A front wheel of a 1,780 kg shop vehicle steers about this upright pin. The steering knuckle is a fork with two 15 mm arms, each with a reamed 20 mm hole. Measured up from the fork's lower outer face, its upper outer face is at 150.2 mm, and two 20 mm sintered bushes in the fixed axle lie at 15 to 30 and 116 to 131 mm. The wheel brings 5 kN of weight, 70 mm outboard of the pin, and a kerb can add 5 kN rearward at 75 mm height, which the steering link answers with 2.5 kN rearward, 8 mm below the datum. The pin goes in from above once the fork is in place, and must not work out. The axle's standard retaining washers are 36 mm across and 5 mm thick, for M12 bolts. Yearly need: 120.

Weight puts 5 kN × 70 / 101 mm = 3.5 kN sideways on each bush. Kerb and link add 2.4 + 3.3 = 5.7 kN rearward on the lower one. Together that is 6.6 kN, or 22 N/mm² on a 20 × 15 mm bush.

The pin is 42CrMo4 bright bar, faced and tapped at both ends, then induction-hardened and ground. The hard skin resists wear from dust in the bushes, while the core stays tough for kerb blows.

- **Diameter:** 19.95 mm slides through the fork's reamed holes and runs in the bushes.
- **Length:** 150.2 mm, the same as the fork, so a washer at each end covers both pin and arm.
- **Ends:** an M12 thread 23 mm deep takes each washer's bolt and leaves 4 mm of wall. Between arm and lower bush the threaded section sees about 6.6 kN × 15 mm / 680 mm³ = 146 N/mm², which is low for this steel.
- **Edges:** 1 mm chamfers lead the pin into the bushes.

CAD program (build123d, mm):

```python
"""Kingpin."""

import math
from functools import cache
from build123d import *

KINGPIN_D = 20
LUG_THICK = 15
KNUCKLE_PLAY = 0.1
KINGPIN_SHIM, KINGPIN_SHIMS = (28, 2), 2  # outside and thickness; they lie on the upper bush, and are picked at fitting to leave the knuckle its play at each end
KINGPIN_BUSH = (26, 12, 32, 3)
FRONT_BEAM = (80, 80, 6)
RAIL_TOP = 212
ADD = Mode.ADD
CUT = Mode.SUBTRACT
RIGHT = (0, 1, 0)
UP = (0, 0, 1)
DOWN = (0, 0, -1)
AFT = (1, 0, 0)


def facing(at, way, x=None):
    """The plane through a point that looks along way."""
    return Plane(at, x_dir=x or (RIGHT if abs(Vector(way).normalized().X) > 0.9 else tuple(Vector(AFT) - Vector(way).normalized() * Vector(way).normalized().X)), z_dir=way)


def shape(points):
    """A sketch from its corners (u, v) or (u, v, radius)."""
    edges, ends = [], []
    for before, here, after in zip([points[-1], *points], points, [*points[1:], points[0]]):
        p = Vector(*here[:2])
        if len(here) > 2 and here[2]:
            a, b = (Vector(*before[:2]) - p).normalized(), (Vector(*after[:2]) - p).normalized()
            half = math.radians(a.get_angle(b)) / 2
            ends.append((p + a * (here[2] / math.tan(half)), p + (a + b).normalized() * (here[2] / math.sin(half) - here[2]), p + b * (here[2] / math.tan(half))))
        else:
            ends.append((p,))
    for here, after in zip(ends, [*ends[1:], ends[0]]):
        if len(here) == 3:
            edges.append(Edge.make_three_point_arc(*here))
        if (after[0] - here[-1]).length > 1e-6:
            edges.append(Edge.make_line(here[-1], after[0]))
    return Face(Wire(edges))


def turned(profile, on=Plane.XY, mode=ADD):
    """Revolves a profile (radius, height) about a plane's normal."""
    revolve(on * (Plane.XZ * shape(profile)), Axis(on.origin, on.z_dir), mode=mode)


def sleeve(bore, d, z0, z1, c=0.5):
    """The profile of a ring or pin with chamfered edges."""
    r0, r1 = bore / 2, d / 2
    inner = [(r0 + c, z1), (r0, z1 - c), (r0, z0 + c), (r0 + c, z0)] if bore else [(0, z1), (0, z0)]
    return [(r1 - c, z0), (r1, z0 + c), (r1, z1 - c), (r1 - c, z1), *inner] if c else [(r0, z0), (r1, z0), (r1, z1), (r0, z1)]


PITCH = {2.5: 0.45, 3: 0.5, 4: 0.7, 5: 0.8, 6: 1, 8: 1.25, 10: 1.5, 12: 1.75, 16: 2}
TAP_DRILL = {2.5: 2.05, 3: 2.5, 4: 3.3, 5: 4.2, 6: 5, 8: 6.8, 10: 8.5, 12: 10.2, 16: 14}
HEX = "ISO4017"


class Screws:
    """A pattern of like screws. Their heads bear at the points and face along way; grip is what they clamp."""

    def __init__(self, kind, d, length, grip, way, points):
        self.kind, self.d, self.length, self.grip = kind, d, length, grip
        self.seats = [facing(p, way) for p in points]

    def moved(self, *frames):
        other = Screws(self.kind, self.d, self.length, self.grip, UP, [])
        other.seats = [Plane(frame * seat.location) for frame in frames for seat in self.seats]
        return other

    def seen_from(self, frame):
        return self.moved(frame.inverse())

    def thread_depth(self):
        return math.ceil(self.length - self.grip + 1.25 * PITCH[self.d])

    def threads(self):
        return [{"male": False, "d": self.d, "pitch": PITCH[self.d], "from": tuple(s.offset(-self.grip).origin), "to": tuple(s.offset(-self.grip - self.thread_depth()).origin)} for s in self.seats]


def holes(seats, *steps):
    """Drills each seat; a step is (diameter, from, to), measured down from the seat."""
    for d, a, b in steps:
        add([Solid.make_cylinder(d / 2, b - a, s.offset(-b)) for s in seats], mode=CUT, clean=False)


def tap(*patterns, through=0):
    """Tapped holes: blind with the tap drill's run-out, or through a wall of that thickness."""
    for p in patterns:
        end = p.grip + (through + 0.5 if through else p.thread_depth())
        holes(p.seats, (p.d, p.grip - 0.5, end), *[(TAP_DRILL[p.d], end - 1, end + math.ceil(2 * PITCH[p.d]))] * (not through))


def end_bolt(z, way=UP, washer=5):
    """The bolt that seats a washer or cap on a pin's end at z."""
    return Screws(HEX, 12, 30 if washer > 5 else 25, washer, way, [(0, 0, z + way[2] * washer)])


@cache
def make_pin(d, length):
    """It hangs from z = 0 and is as long as its fork is wide."""
    with BuildPart() as part:
        turned(sleeve(0, d, -length, 0, 1))
        tap(end_bolt(0), end_bolt(-length, DOWN))
    return part.part


FRONT_BEAM_TOP = RAIL_TOP + FRONT_BEAM[1]
KINGPIN_SHIM_Z = FRONT_BEAM_TOP + LUG_THICK + KINGPIN_BUSH[3]
KNUCKLE_Z = (RAIL_TOP - LUG_THICK - KINGPIN_BUSH[3] - KNUCKLE_PLAY, KINGPIN_SHIM_Z + KINGPIN_SHIMS * KINGPIN_SHIM[1] + KNUCKLE_PLAY)
KINGPIN_LONG = KNUCKLE_Z[1] - KNUCKLE_Z[0] + 2 * LUG_THICK


@cache
def make_kingpin():
    return make_pin(KINGPIN_D - 0.05, KINGPIN_LONG)


result = make_kingpin()
```
